The steel can of a servo motor would otherwise sit on the copper of its control board. We need something between them that keeps the two apart electrically at 8.4 V.

Take the motor's axis as datum. The can is 9 mm round with two flats 8 mm apart. From its end stand a 2.0 mm round hub and two tags, 0.2 x 0.8 mm, at 3.1 mm either side of the axis on a line parallel to the flats. The tags reach 1.2 mm beyond the can, pass through the 0.6 mm board and must show at least 0.3 mm for soldering. Case walls stand 9.3 mm apart at this end of the can.

It is laid over the tags by hand before the board goes on, 30,000 times a year.

The tags leave 1.2 − 0.6 − 0.3 = 0.3 mm at most for the insulator, so it is a film. PET at 0.2 mm insulates far beyond 8.4 V, is stiff enough to lay by hand and leaves 0.4 mm of tag to solder. It is die cut in one stroke.

The outline follows the can with a 0.1 mm rim all round, 9.2 x 8.2 mm, so the can's edge can't touch copper. That still passes between the case walls with 0.05 mm a side.

The hub gets a 2.2 mm hole. Each tag gets a round 1.0 mm hole, which clears its 0.82 mm diagonal. The shape is symmetrical, so it can go on either way up and either way round.

CAD program (CadQuery, mm):

```python
"""Motor insulator. The film between the motor's can and the board's copper."""

import math

import cadquery as cq

MOTOR_D = 9.0
MOTOR_FLATS = 8.0
TAG_X = 3.1
TAG_HOLE = 1.0
HUB_HOLE = 2.2
INSULATOR_T, INSULATOR_RIM = 0.2, 0.1


def motor_outline(height, gap=0.0):
    r = MOTOR_D / 2 + gap
    y = MOTOR_FLATS / 2 + gap
    x = math.sqrt(r**2 - y**2)
    return (
        cq.Workplane("XY")
        .moveTo(-x, -y)
        .lineTo(x, -y)
        .threePointArc((r, 0), (x, y))
        .lineTo(-x, y)
        .threePointArc((-r, 0), (-x, -y))
        .close()
        .extrude(height)
        .edges("|Z")
        .fillet(0.6 + gap)
    )


film = (
    motor_outline(INSULATOR_T, INSULATOR_RIM)
    .faces(">Z")
    .workplane(origin=(0, 0, 0))
    .hole(HUB_HOLE)
    .pushPoints([(-TAG_X, 0), (TAG_X, 0)])
    .hole(TAG_HOLE)
)

result = film
```
